Eight a year: one on each of six wheel axles and two more in the arm's drives of a rover.

Each driven shaft has an 11.95 mm outside and a socket for an 8 mm motor shaft. A 3 mm key passes the torque through a slot that cuts right through the socket's wall. The part must surround the slotted end and tie shaft and motor together lengthwise.

On seven shafts it also holds a 6901 bearing, whose inner ring measures 12 mm inside and 15.8 mm outside. From that ring's face, a 4.1 mm cross hole in the shaft lies 4.5 mm away. On the eighth shaft the part stands clear of any bearing. At assembly it has to pass a 22 mm bore.

A wheel scrubbing sideways can pull 200 N along the axle. Damp sand may reach it.

The key takes the torque, so this ring only has to stay put and hold 200 N lengthwise. It is turned from 303 stainless, which doesn't rust onto the shaft: 21 mm outside, 12 mm bore, 12 mm long. That passes the 22 mm bore and encloses the slotted wall over the ring's length.

The last millimetre is turned down to 15 mm. This nose touches the bearing's inner ring and stays clear of the outer one.

A single M4 thread lies 4.5 mm from the nose, in line with the shaft's cross hole. The 4.5 mm wall gives six turns. The set screw passes through the cross hole and presses on the motor shaft, so it also locks the ring by shape: 200 N puts about 23 MPa of shear on it.

The model, in FreeCAD:

```python
"""Drive collar. z runs from its plain end to the nose, which meets the bearing at z = 12."""

import math

import FreeCAD as App
import Part
from FreeCAD import Vector

EDGE = 0.5  # lead-in on turned edges


def steps(start, *lands, bore=False):
    """Outline (diameter, z) of a turned face from lands (diameter, end), with a lead-in on each free corner."""
    way, points = (1 if bore else -1), []
    for k, (d, end) in enumerate(lands):
        before, after = (way * (lands[n][0] - d) if 0 <= n < len(lands) else math.inf for n in (k - 1, k + 1))
        a, b = (max(min(EDGE, step / 2, (end - start) / 3), 0) for step in (before, after))
        points += [(d + 2 * way * a, start), (d, start + a), (d, end - b), (d + 2 * way * b, end)]
        start = end
    return [p for k, p in enumerate(points) if k == 0 or math.dist(p, points[k - 1]) > 1e-6]


SHOULDER_D = 15
COLLAR_D = 21
COLLAR_L = 12
COLLAR_SCREW = 7.5
COLLAR_OUT, COLLAR_BORE = steps(0, (COLLAR_D, COLLAR_L - 1), (SHOULDER_D, COLLAR_L)), steps(0, (12, COLLAR_L), bore=True)


def half_section(outside, bore):
    """The section of a turned piece, to be revolved about z."""
    points = [Vector(d / 2, 0, z) for d, z in outside + bore[::-1]]
    return Part.Face(Part.makePolygon(points + points[:1]))


collar = half_section(COLLAR_OUT, COLLAR_BORE).revolve(Vector(0, 0, 0), Vector(0, 0, 1), 360)
collar = collar.cut(Part.makeCylinder(2, COLLAR_L, Vector(0, 0, COLLAR_SCREW), Vector(1, 0, 0)))  # M4

result = collar
Part.show(result)
```
